A sliding instrument lid needs a frame that carries a lifting scanner and shades it from room light. Coordinates start at the middle of the samples (x right, y back) and at the bench (z). Four bush blocks, 30 mm long, offer level tops at z = 192, centred at x = ±123, y = -47 and 110, with M4 threads at x = ±125, 9 mm before and behind each centre. A 42.3 mm lift motor stands over x = y = 0, with a 22 mm pilot and M3 threads at 31 mm pitch; at stall it pulls the frame up with 290 N. Four 8 mm posts slide through plastic bushes in 10 mm holes at x = ±59, y = -78 and 81. The yoke needs its upper stop at z = 288. The scanner fills x = ±111 and y = -86 to 123, and a separate panel closes the back, held through each side by M4 threads at y = 115, z = 215 and 270; the lower ones take the studs of the outer cover's standoffs. The top also carries a circuit board on M3 standoffs at x = ±47, y = 32 and 116, a sensor on an M3 nut at (-40, 0), a cable clip on an M4 nut at (105, 68) and a cable grommet in a 30 mm hole at (92, 30). The deck below is at z = 175, and two guide sockets on it, at (-94, -72) and (94, 72), reach z = 177. Yearly need: 1,500.

The frame is a load path and a dark box at once, so it is a hood of 2 mm steel, laser-cut, bent and painted black.

Top, sides and front come from one sheet. The sides stand 226 mm apart inside, 2 mm clear of the scanner on each side, and end, like the front, 3 mm above the deck so that the lid can slide; the front then passes 1 mm over the guide sockets. The front corners close to 0.3 mm, which leaves little for light to pass. The top's underside lies at z = 288 and is the yoke's stop.

Four feet are bent outward from the sides, above windows that clear the bush blocks. At stall each front foot takes about 290 x 110 / 157 / 2 = 102 N, 10 mm outside the wall. On a section of 30 x 2 mm that is about 51 MPa. Their 4.8 mm holes give the M4 screws play, so the lid can be aligned before they are tightened.

The post holes are reamed to 10 mm for the bushes.

The part in FreeCAD (millimetres):

```python
"""Lid frame. With the back panel on, it is a black hood that ends just above the deck and keeps room light from the optics."""

import math
import FreeCAD as App
import Part
from FreeCAD import Vector

LID_Z = 178
SHEET = 2
M3_CLINCH, M4_CLINCH = 4.2, 5.4  # holes for self-clinching nuts and standoffs
RAIL_X = 123
BUSH_BLOCK = (26, 30, 38)
FOOT_Z = 192
BUSH_Y = [-47, 110]
BUSH_HOLES = [(2, -9), (2, 9)]
FRAME_HALF = 115
FRAME_TOP = 290
FRAME_Y = (-87, 127.5)
BACK_SCREW = (115, 270)
SIDE_SCREW = (115, 215)
BASE_Y = 1.5
LIFT_MOTOR = 42.3, 34, 31, 3, 8, 44, 2, 22, 3.5, 10.2, 15, 16, 4, 4.5  # 0.25 N m stalls it at 290 N; its screw locks itself
STANDOFF_H = 10
LID_BOARD_AT = (0, 74, FRAME_TOP - SHEET + STANDOFF_H)
LID_HOLES = [(x, y) for x in (-47, 47) for y in (-42, 42)]
LID_GROMMET_AT = (92, 30)
BUNDLE_CLIP = (105, 68)


def grid(dx, dy, nx=2, ny=2, at=(0, 0)):
    return [(at[0] + (i - (nx - 1) / 2) * dx, at[1] + (j - (ny - 1) / 2) * dy) for i in range(nx) for j in range(ny)]


POSTS = grid(118, 159, at=(0, BASE_Y))
BUSHES = [(x, y) for x in (-RAIL_X, RAIL_X) for y in BUSH_Y]
FOOT_SCREWS = [(x + math.copysign(dx, x), y + dy) for x, y in BUSHES for dx, dy in BUSH_HOLES]
LID_BOARD_SCREWS = [(LID_BOARD_AT[0] + x, LID_BOARD_AT[1] + y) for x, y in LID_HOLES]
LIFT_HOME = (-40, 0)


def side_plane(x):
    return App.Placement(Vector(x, 0, 0), App.Rotation(Vector(1, 1, 1), 120))


def level(z):
    return App.Placement(Vector(0, 0, z), App.Rotation())


def front_plane(y):
    return App.Placement(Vector(0, y, 0), App.Rotation(Vector(1, 0, 0), 90))


def strip(plane, *points, t=SHEET):
    """Section of a bent sheet: the points run along one face, and the metal lies to their left."""
    face = [Vector(*p) for p in points]
    normals = [Vector(0, 0, 1).cross(b - a).normalize() for a, b in zip(face, face[1:])]
    back = [p + (m + n) * (t / (1 + m.dot(n))) for p, m, n in zip(face, [normals[0], *normals], [*normals, normals[-1]])]
    face_radii = [2 * t if m.cross(n).z > 0 else t for m, n in zip(normals, normals[1:])]
    back_radii = [3 * t - r for r in face_radii]
    corners = face + back[::-1]
    radii = [0, *face_radii, 0, 0, *back_radii[::-1], 0]

    bends = []
    for i, (p, r) in enumerate(zip(corners, radii)):
        u = (corners[i - 1] - p).normalize()
        v = (corners[(i + 1) % len(corners)] - p).normalize()
        bends.append((p + u * r, p + (u + v) * (r * (1 - math.sqrt(0.5))), p + v * r))

    edges = []
    for r, (start, middle, end), following in zip(radii, bends, bends[1:] + bends[:1]):
        if r:
            edges.append(Part.Arc(start, middle, end).toShape())
        edges.append(Part.makeLine(end, following[0]))
    return Part.Face(Part.Wire(edges)).transformed(plane.toMatrix())


def holes(plane, *sizes, depth=SHEET + 1):
    """Round holes both ways from a plane, as (diameter, places). Tapped holes have the thread's major diameter."""
    return [
        Part.makeCylinder(d / 2, 2 * depth, Vector(x, y, -depth)).transformed(plane.toMatrix())
        for d, places in sizes
        for x, y in places
    ]


def motor_seat(motor, at):
    return (22.4, [at]), (motor[3] + 0.4, grid(motor[2], motor[2], at=at))


h, toe, (front, back), top = FRAME_HALF, RAIL_X + BUSH_BLOCK[0] / 2, FRAME_Y, FRAME_TOP - SHEET
hood = strip(front_plane(front), (SHEET - h, LID_Z), (SHEET - h, top), (h - SHEET, top), (h - SHEET, LID_Z))
frame = hood.extrude(Vector(0, back - front, 0))

half = h - 2 * SHEET
panel = strip(side_plane(-half), (front - SHEET, LID_Z), (front - SHEET, top), (0, top))
parts = [panel.extrude(Vector(2 * half, 0, 0))]

# the corners close to 0.3
height = top - LID_Z - 2 * SHEET
parts.append(Part.makeBox(2 * h, SHEET, height, Vector(-h, front - 2 * SHEET, LID_Z)))
for x, y in grid(2 * h - SHEET, 0, 2, 1, (0, front)):
    parts.append(Part.makeBox(SHEET, 2 * SHEET - 0.6, height, Vector(x - SHEET / 2, y - SHEET + 0.3, LID_Z)))
frame = frame.multiFuse(parts).removeSplitter()

for y in BUSH_Y:  # feet, bent out of the sides
    width = BUSH_BLOCK[1] + 5
    frame = frame.cut(Part.makeBox(2 * toe, width, FOOT_Z - LID_Z + 3 * SHEET, Vector(-toe, y - width / 2, LID_Z)))
    plane = front_plane(y - BUSH_BLOCK[1] / 2)
    feet = [
        strip(plane, (-toe, FOOT_Z), (SHEET - h, FOOT_Z), (SHEET - h, FOOT_Z + 20)),
        strip(plane, (h - SHEET, FOOT_Z + 20), (h - SHEET, FOOT_Z), (toe, FOOT_Z)),
    ]
    frame = frame.multiFuse([foot.extrude(Vector(0, BUSH_BLOCK[1], 0)) for foot in feet]).removeSplitter()

cuts = holes(
    level(FRAME_TOP),
    *motor_seat(LIFT_MOTOR, (0, 0)),
    (10, POSTS),
    (M3_CLINCH, LID_BOARD_SCREWS + [LIFT_HOME]),
    (M4_CLINCH, [BUNDLE_CLIP]),
    (30, [LID_GROMMET_AT]),
)
cuts += holes(level(FOOT_Z), (4.8, FOOT_SCREWS))
for x in (-h, h):
    cuts += holes(side_plane(x), (4.5, [BACK_SCREW, SIDE_SCREW]))

result = frame.cut(cuts).removeSplitter()
Part.show(result)
```
